Two girders run lengthwise under a hot washing tank and spread its weight over the base frame. Please design one; we build 24 a year.

Take the girder's middle as datum, x to the right.

- Below: four cross members. Those at x = -1490 and 1490 are 60 mm wide, those at -455 and 855 are 100 mm wide.
- Above: nine tank bearers, 40 mm wide, at a pitch of 350 mm, the middle one at x = 5. Only that one is fixed. The tank grows 2.4 mm in length when hot, so the others must slide.
- The drain runs between the two girders and reaches 97 mm below the bearers. It must clear the cross members.

Brim-full and loaded, the tank weighs 129 kN, half of it on each girder: 8 kN from an inner bearer, half that from an end one. Stay below 140 MPa. Detergent may drip on it.

The longest span is 1310 mm, between the two wide cross members, and four bearers stand in it. Taken as a simple beam, with no help from the spans beside it, it sees 5.0 kN m. A 60 x 120 x 4 mm tube on edge carries this at about 120 MPa.

The 120 mm height also leaves the drain 23 mm above the cross members.

The top is plain and flat. Eight of the nine bearers have to creep over it by up to 1.2 mm as the tank warms, and a bracket or a stop there would hold them.

At 3040 mm the girder ends flush with the far edges of the outer cross members, so it bears on their full width. It is stainless 304 tube, sawn square, which suits wet service and 24 pieces a year. A 6 mm hole is drilled in the underside at mid-length.

The part in build123d (millimetres):

```python
"""Girder."""

from build123d import *

CROSS = (60, 120, 3)
GIRDER = (60, 120, 4)
TUBE_CORNER = 1.5  # outer corner radius, in walls
END_CROSS_X = 1690
BAY_CROSS_X = 1290
GIRDER_LENGTH = END_CROSS_X + BAY_CROSS_X + CROSS[0]
VENT_HOLE = 6  # drains what gets in at the tube's open ends
CUT = Mode.SUBTRACT


def about(size, middle=0):
    return middle - size / 2, middle + size / 2


def rounds(d, start, end, at=((0, 0),), plane=Plane.XY, mode=Mode.ADD):
    """Cylinders square to a plane."""
    with BuildSketch(plane.offset(start)) as circles:
        with Locations(*at):
            Circle(d / 2)
    extrude(circles.sketch, end - start, dir=plane.z_dir, mode=mode)


def holes(d, start, end, at=((0, 0),), plane=Plane.XY):
    if at:
        rounds(d, start, end, at, plane, CUT)


def pads(size, radius, start, end, at=((0, 0),), plane=Plane.XY, mode=Mode.ADD):
    """Rectangles with round corners, square to a plane."""
    with BuildSketch(plane.offset(start)) as outline:
        with Locations(*at):
            RectangleRounded(size[0], size[1], radius)
    extrude(outline.sketch, end - start, dir=plane.z_dir, mode=mode)


def prism(points, start, end, plane=Plane.XY, mode=Mode.ADD):
    with BuildSketch(plane.offset(start)) as outline:
        Polygon(*points, align=None)
    extrude(outline.sketch, end - start, dir=plane.z_dir, mode=mode)


def tube(section, length, mitred=False):
    """Rectangular tube along x, about the origin; mitres leave its -y side the longer."""
    wide, high, wall = section
    pads((wide, high), TUBE_CORNER * wall, *about(length), plane=Plane.YZ)
    pads((wide - 2 * wall, high - 2 * wall), (TUBE_CORNER - 1) * wall, *about(length), plane=Plane.YZ, mode=CUT)
    if mitred:
        end = length / 2
        prism([(-end - 1, -wide / 2 - 1), (end + 1, -wide / 2 - 1), (end - wide - 1, wide / 2 + 1), (wide - end + 1, wide / 2 + 1)], -high, high, mode=Mode.INTERSECT)


def vent(section):
    holes(VENT_HOLE, -section[1], 0)


section = GIRDER
length = GIRDER_LENGTH
mitred = False

with BuildPart() as part:
    tube(section, length, mitred)
    vent(section)

result = part.part
```
